The elbow head carries a serving robot's elbow drive and starts its forearm. Measure from the drive's mounting face on the elbow axis, "ahead" being toward the upper arm.

The drive enters from ahead: flange 80 mm across, body 65.96 mm behind it, plugs ending 51 mm behind. It has eight M3 screws on a 74 mm circle, one 3.5° off the forearm's direction, and a 3 mm pin at 19° on the other side, 4 mm long. The upper arm's 90 mm rim turns 27 mm ahead, against an 86 mm face seal that needs a 2 mm deep seat here. The forearm tube, 57 × 36 mm outside and 51 × 30 mm inside, begins 48 mm from the axis, centred 1 mm behind. A 78 mm rear cap meets this part 38.5 mm behind, with three M2.5 screws on 68 mm. A cable with plugs up to 12 mm wide passes from the cap into the tube. Load: 81 N m; 300 a year.

A barrel with a side neck, hollow both ways, suits sand casting in A356 at 300 a year. Its core reaches out through the mouth, the rear opening and the neck.

The barrel is 90 mm across, like the upper arm's rim, and stops 0.5 mm short of it. An 81 mm room clears the drive's flange and leaves a 4.5 mm wall. Below it, a 66 mm bore centres the drive in a ledge 8.5 mm thick, which gives the M3 screws long threads in soft cast metal. These faces are cast with 1.5 mm of stock and machined.

A 16 mm spigot with a 5 mm wall enters the forearm tube. It has six M3 threads, and two 5 mm dowels take the bending.

The motor's bore blocks the straight way for the cable. A 15 mm duct therefore slants round it, under a 23 mm blister outside. The rear opening is 61 mm wide, so the plugs can be reached with the drive in place.

The model, in CadQuery:

```python
"""Elbow head. The origin lies on the elbow axis, 7.5 mm ahead of the drive's mounting face; z points ahead, x along the forearm."""

from math import atan2, cos, radians, sin, sqrt, tan
import cadquery as cq

LEAN = 17
DROOP = 20.5
BARREL_D = 90
BARREL_BLEND = 80
BAND_W = 11
GAP = 0.5
LINK_W, LINK_T, LINK_R, LINK_CROWN = 57, 36, 10, 130
LINK_WALL = 3
SPIGOT_L = 16
SPIGOT_WALL = 5
LINK_SCREW_Y = 11
LINK_PIN = 5
LINK_PIN_X = 7.5
ELBOW_NECK = 48
ELBOW_MID = -8.5
BACK_Z, BACK_R, BACK_MOUTH, BACK_PCD, BACK_NOTCH = -46, 39, 30.5, 68, 36.5
CAST_WALL = 4.5
STOCK = 1.5
PRINT_L = 18
NOTCH_W = 10
JOINT_SEAL_D, JOINT_SEAL_DEEP = 86, 2  # in the seams of axes 1 to 3
PLATE_T = 2.5
FIT = 0.04
PRESS = 0.02

# the arm's drive, axes 1 to 3
BOLTS, SCREW, DOWEL, SEAT_DOWEL = 8, 3, 3, 8
GEAR_D, GEAR_PCD, GEAR_H, RIM_L = 80, 74, 26.5, 4
FLANGE_T, HOUSING_D, SEAT_T = 5, 66, 8.5
SEAT = -PLATE_T - FLANGE_T
SEAT_BACK = SEAT - SEAT_T
ROOM = GEAR_D + 1
STEP = 360 / BOLTS

HEAD_RIM = GEAR_H - RIM_L - 3
STUB_MOUTH = HEAD_RIM - GAP
PITCHES = {2.5: 0.45, 3: 0.5}
DRILL_POINT = 118


def turned(points):
    """A turned body, from points (r, z), whose seam lies away from the link."""
    return cq.Workplane("XZ").polyline(points).close().revolve(360, (0, 0), (0, 1)).rotate((0, 0, 0), (0, 0, 1), 180)


def link_bar(x0, x1, mid, inset=0.0):
    w, t, crown = LINK_W / 2 - inset, LINK_T / 2 - inset, LINK_CROWN - inset
    edge = t - crown + sqrt(crown**2 - w**2)
    return (
        cq.Workplane("YZ", origin=(x0, 0, mid))
        .moveTo(w, edge)
        .threePointArc((0, t), (-w, edge))
        .lineTo(-w, -edge)
        .threePointArc((0, -t), (w, -edge))
        .close()
        .extrude(x1 - x0)
        .edges("|X")
        .fillet(LINK_R - inset)
    )


def circle_of(pcd, z, count, start=0.0):
    """Places on a bolt circle. Like all places of holes and screws, their z points out of the work."""
    return [cq.Location((0, 0, 0), (0, 0, 1), start + 360 * k / count) * cq.Location((pcd / 2, 0, z)) for k in range(count)]


def under(places):
    return [place * cq.Location((0, 0, 0), (1, 0, 0), 180) for place in places]


def drill(places, side, r, depth):
    tool = turned([(0, 0.5), *side, (r, -depth), (0, -depth - r / tan(radians(DRILL_POINT / 2)))]).val()
    return cq.Workplane(obj=cq.Compound.makeCompound([tool.moved(place) for place in places]))


def tapped_through(places, m, wall, runout=3):
    """runout: how many pitches the drill goes past the thread."""
    pitch = PITCHES[m]
    thread, r = wall + 2 * pitch, (m - pitch) / 2
    return drill(places, [(m / 2, 0.5), (m / 2, -thread), (r, -thread)], r, thread + runout * pitch)


def reamed(places, d, depth):
    return drill(places, [(d / 2, 0.5)], d / 2, depth)


def link_screws(x, inset):
    """Six screws round a tube's end: three on each crown."""
    places = []
    for k in (1, 0, -1):
        lean = k * LINK_SCREW_Y / LINK_CROWN
        rise = sqrt(1 - lean**2)
        for b in (1, -1):
            z = b * (LINK_T / 2 - LINK_CROWN + rise * (LINK_CROWN - inset))
            origin = (ELBOW_NECK + x, lean * (LINK_CROWN - inset), ELBOW_MID + z)
            places.append(cq.Plane(origin, (1, 0, 0), (0, lean, b * rise)).location)
    return places


def link_pins(x, inset):
    """A dowel in each narrow side of a tube's end. Its hole is reamed through tube and spigot together."""
    return [cq.Plane((ELBOW_NECK + x, a * (LINK_W / 2 - inset), ELBOW_MID), (1, 0, 0), (0, a, 0)).location for a in (1, -1)]


ELBOW_DRIVE = LEAN - DROOP - STEP
DUCT = cq.Plane((40, 0, -14), (-28, 0, 10), (-10, 0, -28))  # the cable's way round the elbow motor
DUCT_L = 30


def elbow_head_skin():
    r, shoulder = BARREL_D / 2, -16
    slope = atan2(r - BACK_R, shoulder - BACK_Z)
    reach = BARREL_BLEND * tan(slope / 2)
    barrel = (
        cq.Workplane("XZ")
        .moveTo(0, STUB_MOUTH)
        .lineTo(r, STUB_MOUTH)
        .lineTo(r, shoulder + reach)
        .tangentArcPoint((r - reach * sin(slope), shoulder - reach * cos(slope)), relative=False)
        .lineTo(BACK_R, BACK_Z)
        .lineTo(0, BACK_Z)
        .close()
        .revolve(360, (0, 0), (0, 1))
        .rotate((0, 0, 0), (0, 0, 1), 180)
    )
    # a blend where the barrel and the link meet
    blended = (
        barrel.union(link_bar(0, ELBOW_NECK, ELBOW_MID))
        .edges(cq.selectors.BoxSelector((30, -40, -40), (ELBOW_NECK - 0.5, 40, 40)))
        .edges("not |X")
        .fillet(2)
    )
    limits = cq.Workplane("XY", origin=(0, -20, BACK_Z)).box(ELBOW_NECK - 1, 40, 30, centered=False)
    blister = cq.Workplane(DUCT).circle(23 / 2).extrude(DUCT_L + 10).intersect(limits)
    return blended.union(blister)


def elbow_head_core():
    """The room for the drive as cast, out to the ends of its core prints."""
    wide = BARREL_D / 2 - CAST_WALL
    gear, bore = ROOM / 2 - STOCK, HOUSING_D / 2 - STOCK
    neck = link_bar(30, ELBOW_NECK + SPIGOT_L + PRINT_L, ELBOW_MID, LINK_WALL + SPIGOT_WALL)
    duct = cq.Workplane(DUCT).circle(15 / 2).extrude(DUCT_L - 4)
    kept = turned([
        (0, SEAT_BACK), (wide, SEAT_BACK), (BARREL_D / 2 - GAP, SEAT_BACK + 6),
        (BARREL_D / 2 - GAP, STUB_MOUTH), (0, STUB_MOUTH),
    ])
    room = turned([
        (0, STUB_MOUTH + PRINT_L + 1), (gear - 1, STUB_MOUTH + PRINT_L), (gear, STUB_MOUTH),
        (gear, SEAT + STOCK + 2), (gear - 2, SEAT + STOCK), (bore, SEAT + STOCK), (bore, SEAT_BACK),
        # the room round a motor behind its seat, and the mouth that the cap shuts
        (wide - 1.5, SEAT_BACK), (wide, SEAT_BACK - 1.5),
        (BACK_R - CAST_WALL + 1, BACK_Z + 6.5), (BACK_R - CAST_WALL - 0.5, BACK_Z + 5),
        (BACK_MOUTH - STOCK, BACK_Z + 5), (BACK_MOUTH - STOCK, BACK_Z - PRINT_L), (0, BACK_Z - PRINT_L - 1),
    ])
    return neck.union(duct).cut(kept).union(room)


def seat_room():
    """What is machined out for a drive: the gear's room down to the seat, the bore that centres the motor housing, and a recess for the joint's seal."""
    gear, bore, seal = ROOM / 2, HOUSING_D / 2, JOINT_SEAL_D / 2
    return turned([
        (0, SEAT_BACK - 0.5), (bore, SEAT_BACK - 0.5), (bore, SEAT - 0.5), (bore + 0.5, SEAT), (gear, SEAT),
        (gear, STUB_MOUTH - JOINT_SEAL_DEEP), (seal, STUB_MOUTH - JOINT_SEAL_DEEP),
        (seal, STUB_MOUTH - 0.3), (seal + 0.3, STUB_MOUTH), (0, STUB_MOUTH),
    ])


def back_room():
    mouth = cq.Workplane("XY", origin=(0, 0, BACK_Z - 1)).circle(BACK_MOUTH).extrude(8)
    notch = cq.Workplane("XY", origin=(BACK_NOTCH / 2, 0, BACK_Z - 1)).slot2D(BACK_NOTCH, NOTCH_W).extrude(8)  # the cable's way
    return mouth.union(notch)


inset = LINK_WALL + FIT
spigot = link_bar(ELBOW_NECK, ELBOW_NECK + SPIGOT_L, ELBOW_MID, inset).faces(">X").edges().chamfer(0.5)

result = (
    elbow_head_skin()
    .union(spigot)
    .cut(elbow_head_core())
    .cut(seat_room())
    .cut(back_room())
    .cut(tapped_through(circle_of(GEAR_PCD, SEAT, BOLTS, ELBOW_DRIVE), SCREW, SEAT_T))
    .cut(reamed(circle_of(GEAR_PCD, SEAT, 1, ELBOW_DRIVE + 1.5 * STEP), DOWEL, SEAT_DOWEL / 2 + 1))
    .cut(tapped_through(under(circle_of(BACK_PCD, BACK_Z, 3, 60)), 2.5, 5))
    .cut(tapped_through(link_screws(BAND_W / 2, inset), 3, SPIGOT_WALL))
    .cut(reamed(link_pins(LINK_PIN_X, inset), LINK_PIN - PRESS, SPIGOT_WALL + 1))
)
```
